At two joints of a lamp's arm a servo drives one side, and this pivot carries the other. Measure from the joint plate's inner face toward the link: the plate has a recess 13 mm across and 1 mm deep, through which three M2 screws come on 4.5 mm radius. The link's face is at 2.5 mm, its wall opens to 8.6 mm diameter, and a 5 x 10 x 4 mm ball bearing sits from 3.5 to 7.5 mm. Behind it is a well, 8.6 mm across, down to 10 mm. The servo alone fixes the joint sideways, so the pivot needs a little end play; it must also stay in its bearing before the plate is fitted. It takes about 60 N across its axis when the arm swings hard. Make 2,000 a year.

Everything here is round about one axis, so the hub is turned from bar in a single piece. Stainless 303 cuts well and needs no plating, which would alter the fit in the bearing. The stub is 4.99 mm for a sliding fit. With 60 N acting 2.2 mm from its root it sees about 11 MPa.

A 6.4 mm shoulder touches only the inner ring. It stops 0.2 mm short of the bearing, and a groove for a 3.2 mm E-clip lies 0.2 mm beyond the other side. The clip keeps the hub in place during assembly, and the joint can still float. The head is 12.95 mm across to centre in the plate's recess, and ends 0.3 mm clear of the link. Its 3.2 mm thickness is tapped right through for the three M2 screws. As the hub turns freely, its holes can be brought to the plate's at any angle.

CAD program (OpenSCAD, mm):

```openscad
// Slim hub. The plate's inner face is z = 0, and the link lies toward -z.

$fn = 96;

eps = 0.01;

FIT = 0.05;  // play of a pilot in its recess
SLIDE = 0.01;  // play of an inner ring on its shaft
LEAD_IN = 0.3;
SLIM_HORN = 13;
SLIM_CIRCLE = 4.5;
SLIM_SCREWS = [0, 120, 240];
IDLER_BEARING = [5, 10, 4];
IDLER_SHOULDER_D = 6.4;
IDLER_FLOAT = 0.2;
E_CLIP = [3.2, 7, 0.6];  // DIN 6799: groove, outside and thickness
IDLER_NOSE = 2;  // the stub's end stands into the servo's case
PLATE_IN = 19;
PILOT_DEPTH = 1;
LINK_HALF = 16.5;
SERVO_FLOOR_Z = 11.5;

CLIP_GROOVE = [SERVO_FLOOR_Z - IDLER_FLOAT - PLATE_IN, E_CLIP[2] + FIT];  // its edge toward the bearing, and its width

screw = 2;

stub = (IDLER_BEARING[0] - SLIDE) / 2;
r = (SLIM_HORN - FIT) / 2;
tip = SERVO_FLOOR_Z - IDLER_NOSE - PLATE_IN;
flange = LINK_HALF + 0.3 - PLATE_IN;
shoulder = tip + IDLER_NOSE + IDLER_BEARING[2] + IDLER_FLOAT;

// Half the section of the hub, as (radius, z), from its stub to its face.
module hub_section() {
    polygon([
        [0, tip],
        [stub - LEAD_IN, tip],
        [stub, tip + LEAD_IN],
        [stub, shoulder],
        [IDLER_SHOULDER_D / 2, shoulder],
        [IDLER_SHOULDER_D / 2, flange],
        [r, flange],
        [r, PILOT_DEPTH - LEAD_IN],
        [r - LEAD_IN, PILOT_DEPTH],
        [0, PILOT_DEPTH]
    ]);
}

module flat_ring(inner_d, outer_d, thick) {
    linear_extrude(thick)
        difference() {
            circle(d = outer_d);
            circle(d = inner_d);
        }
}

module hub() {
    difference() {
        rotate_extrude() hub_section();

        translate([0, 0, CLIP_GROOVE[0] - CLIP_GROOVE[1]])
            flat_ring(E_CLIP[0], E_CLIP[1], CLIP_GROOVE[1]);

        for (a = SLIM_SCREWS)
            rotate([0, 0, a])
                translate([SLIM_CIRCLE, 0, flange - eps])
                    cylinder(d = screw, h = PILOT_DEPTH - flange + 2 * eps);
    }
}

hub();
```
